Please draw the closure for a service opening in the underside of a robot link. Fitters reach the cables through it perhaps once a year; otherwise it keeps out welding spatter and dust.

The opening is a 165 mm bore in a machined flat face that points down. The face is 194 mm across. Four M5 threads lie on a 184 mm circle, at 45° to the link's axes. Nothing stands within 50 mm below the face.

There is no load but its own weight and a knock from a tool. It must come off with a hand key, by someone reaching up from below. We need 25 a year.

A flat disc is enough, as the seat is flat and machined. It is laser-cut from 3 mm mild steel. A thinner sheet could buckle between four screws 130 mm apart; a thicker one only adds weight for the fitter to hold overhead. Steel also stands spatter, which would burn into a plastic cover.

The disc is 200 mm across. It covers the face with 3 mm over and laps the bore by 17.5 mm all round. Four 5.5 mm holes on the 184 mm circle leave just over 5 mm of metal to the edge.

Edges are broken on both sides, since it is handled by feel, and it is painted. There is no groove or gasket: it stops spatter and most dust, but not water.

CAD program (build123d, mm):

```python
"""Shoulder hatch."""

import math
from functools import cache
from build123d import *

CLEAR = {3: 3.4, 4: 4.5, 5: 5.5, 6: 6.6, 8: 9, 10: 11, 12: 13.5, 16: 17.5, 20: 22}
LID_T = 3
UNDER_PAD_D = 200
UNDER_BC = 184
ON_Z = (Align.CENTER, Align.CENTER, Align.MIN)
CENTRE = [(0, 0)]
X, Y, Z = Vector(1, 0, 0), Vector(0, 1, 0), Vector(0, 0, 1)


def sin(degrees):
    return math.sin(math.radians(degrees))


def cos(degrees):
    return math.cos(math.radians(degrees))


def face(origin, normal, across=None):
    """A work plane; its x is the piece's x, or the piece's y on a plane that faces along x."""
    return Plane(origin, x_dir=across or (Y if abs(Vector(normal).X) > 0.9 else X), z_dir=normal)


def level(z, way=1):
    return face((0, 0, z), Z * way)


def circle(d, count, first=0, at=(0, 0)):
    return [(at[0] + d / 2 * cos(first + 360 * k / count), at[1] + d / 2 * sin(first + 360 * k / count)) for k in range(count)]


def disc(d, z0, z1, on=Plane.XY, at=CENTRE, mode=Mode.ADD):
    with Locations(on), Locations(*[(x, y, z0) for x, y in at]):
        Cylinder(d / 2, z1 - z0, align=ON_Z, mode=mode)


def bore(d, z0, z1, on=Plane.XY, at=CENTRE):
    disc(d, z0, z1, on, at, Mode.SUBTRACT)


def clear(m, depth, on, at):
    """Clearance holes for screws of size m, down from the plane."""
    bore(CLEAR[m], -depth, 0, on, at)


UNDER_HOLES = circle(UNDER_BC, 4, 45)


@cache
def make_shoulder_hatch():
    with BuildPart() as cover:
        disc(UNDER_PAD_D, 0, LID_T)
        clear(5, LID_T, level(LID_T), UNDER_HOLES)
    return cover.part


result = make_shoulder_hatch()
```
